The tracked rover's two drive wheels overhang the hull, and their loads try to fold its side plates in or out. Design the member that props the sides against each other.

Take the drive wheels' common axis as datum. The sides' inner faces are 368 mm apart. Two gearmotors lie on the axis, reach 45 mm behind it and come within 32 mm of each other. The end wall is 160 mm behind the axis. The belly's sheet, 53 mm below the axis, takes the other half of the couple.

Design for 5 kN, up or down, on both wheels at once, each 106 mm outside its side plate. The hull is already welded when this piece goes in from above. It stays dry inside. We need three a year.

Each wheel's moment is 5 kN × 0.106 m = 530 N m. I put the strut 28 mm above the axis, so it works against the belly over about 81 mm and sees 6.5 kN, as push or pull.

A 6061 flat bar of 12 x 25 mm, sawn and then milled to length, is enough: 6,500/243 = 27 MPa at its tapped ends. Buckling matters more for a bar this long. With pinned ends it would buckle at about 18 kN, nearly three times the load.

Its centre lies 60 mm behind the axis, which leaves 9 mm to the gearmotors. At 367.8 mm it is 0.2 short of the nominal gap. Neither a saw cut nor a welded hull is sure to hold that, so saw the bar 2 mm long, measure the gap at its place in the welded hull, and mill the ends square to 0.2 under it before they are tapped. Then it drops in, and the screws draw the sides onto it. Each end has two M6 threads, 13 mm deep and 12 apart. In pull each screw takes about 3.3 kN.

CAD program (build123d, mm):

```python
"""Rear strut. The origin is the bar's centre, 60 behind the drive wheels' axis and 28 above it; x runs across the hull and z up."""

from functools import cache
from build123d import *

HULL_W = 380
SIDE_T = 6
PITCH = {3: 0.5, 4: 0.7, 5: 0.8, 6: 1, 8: 1.25, 10: 1.5, 16: 2, 20: 1.5, 22: 1.5, 28: 1.5}
UP = (0, 0, 1)
DOWN = (0, 0, -1)
ON = (Align.CENTER, Align.CENTER, Align.MIN)
CUT = Mode.SUBTRACT


def both(v):
    return -v, v


def rods(points, d, length, way=UP, mode=Mode.ADD):
    """Cylinders that start at the points and run the given way."""
    with Locations(*[Plane(p, z_dir=way).location for p in points]):
        Cylinder(d / 2, length, align=ON, mode=mode)


def holes(points, d, depth, way=DOWN):
    rods(points, d, depth, way, CUT)


def tapped(points, d, depth, way=DOWN):
    """Blind threads, with the core drilled two pitches deeper."""
    holes(points, d, depth, way)
    holes(points, d - PITCH[d], depth + 2 * PITCH[d], way)


def block(xs, ys, zs, r=0, mode=Mode.ADD):
    """A box between the given limits, its upright edges rounded by r."""
    with BuildSketch(Plane.XY.offset(min(zs)), mode=Mode.PRIVATE) as plan:
        with Locations((sum(xs) / 2, sum(ys) / 2)):
            w, h = abs(xs[1] - xs[0]), abs(ys[1] - ys[0])
            RectangleRounded(w, h, r) if r else Rectangle(w, h)
    extrude(plan.sketch, abs(zs[1] - zs[0]), mode=mode)


INSIDE_W = HULL_W - 2 * SIDE_T
REAR_STRUT_W = 12
REAR_STRUT_H = 25
REAR_STRUT_TAP_ZS = both(6)


@cache
def make_rear_strut():  # props the hull's sides: with the belly it takes the drive wheels' moments
    half = INSIDE_W / 2 - 0.1
    with BuildPart() as strut:
        block(both(half), both(REAR_STRUT_W / 2), both(REAR_STRUT_H / 2))
        for end in both(1):
            tapped([(end * half, 0, z) for z in REAR_STRUT_TAP_ZS], 6, 13, (-end, 0, 0))
    return strut.part


result = make_rear_strut()
```
